- Turns a motor's rotation into the 24 mm stroke of a cryopump's yoke, and works the exhaust valve's rocker.
- Datum: the yoke's middle plane, positive toward the motor; angles from the shaft's key, seen from the motor.
- Shaft: 12 mm, starting at 6.5 mm, with a 4 mm key that stands 1.5 mm proud. An eccentric for the other valve occupies it from 23.5 mm on.
- Yoke: 10 mm thick, driven by a 608 bearing (8 x 22 x 7) centred at 0, 130 degrees clockwise from the key.
- Exhaust rocker: 6 mm thick, centred at 13.5 mm, riding on a 6805 bearing (25 x 37 x 7). That bearing has 1.5 mm throw, toward the key.
- Behind the yoke there is room to -6.6 mm.
- Load: 200 N at the yoke, 375 N if the motor stalls in mid-stroke at 4.5 N·m. 72 turns a minute for three years, in dry helium.
- 1,200 a year.

A 24 mm stroke needs 12 mm of throw. Pin, web and exhaust cam are one piece of 42CrMo4, so the 130 degrees between pin and cam can't slip. It is turned on three centres in offset jaws, and the bearing seats are ground.

The web has to fit between the yoke's face at 5 mm and the cam bearing's side at 10. At 4 mm thick it clears each by 0.5 mm. Its 37 mm diameter carries the whole foot of the pin.

The pin overhangs. At a mid-stroke stall, 375 N acts 3.5 mm from the shoulder of the 8 mm seat: 1,310 N·mm / 50 mm³ = 26 MPa, low for this steel even over 114 million turns. A groove at its free end takes a circlip that holds the bearing.

The keyway lies on the cam's thick side and leaves 6.2 mm under the bearing seat; on the thin side it would be 3.2 mm. An M4 set screw in the 24 mm neck stops the crank creeping along the shaft.

The part in FreeCAD (millimetres):

```python
"""Crank. The key lies toward -x; CRANK_ANGLE counts counterclockwise from +x, so its 50 degrees are 130 clockwise from the key."""

import FreeCAD as App
import Part
from FreeCAD import Vector
from math import cos, radians, sin

FRONT = Vector(0, -1, 0)

THROW = 12
CRANK_ANGLE = 50
CAM_THROW = 1.5
SHAFT_D = 12
KEYWAY_W = 4.02
KEYWAY_TO = 7.8
PIN_Y, LIFT = THROW * cos(radians(CRANK_ANGLE)), THROW * sin(radians(CRANK_ANGLE))
WEB_D = 37
WEB_FROM = 5.5
WEB_T = 4
PIN_SEAT = 8.005
CAM_SEAT = 25.01
CRANK_SCREW = 20
# steps up z: (diameter, length)
CRANK_PIN = [(PIN_SEAT, 1.6), (7.6, 0.9), (PIN_SEAT, 7), (11, 2)]
CRANK_CAM = [(28, 0.5), (CAM_SEAT, 7), (24, 6.5)]


def turned(start, steps):
    """Cylinders of a row of steps, stacked up z from the start point."""
    cylinders = []
    for d, length in steps:
        cylinders.append(Part.makeCylinder(d / 2, length, start))
        start = start + Vector(0, 0, length)
    return cylinders


web = Part.makeCylinder(WEB_D / 2, WEB_T, Vector(0, 0, WEB_FROM))
pin = turned(Vector(PIN_Y, LIFT, -6), CRANK_PIN)
cam = turned(Vector(-CAM_THROW, 0, WEB_FROM + WEB_T), CRANK_CAM)  # exhaust eccentric
crank = web.multiFuse(pin + cam).removeSplitter()

bore = Part.makeCylinder(SHAFT_D / 2, 100, Vector(0, 0, -50))
screw_hole = Part.makeCylinder(4 / 2, 7, Vector(0, 12, CRANK_SCREW), FRONT)
keyway = Part.makeBox(KEYWAY_TO, KEYWAY_W, 100, Vector(-KEYWAY_TO, -KEYWAY_W / 2, -50))
crank = crank.cut(bore).cut(screw_hole).cut(keyway)

result = crank.removeSplitter()
Part.show(result)
```
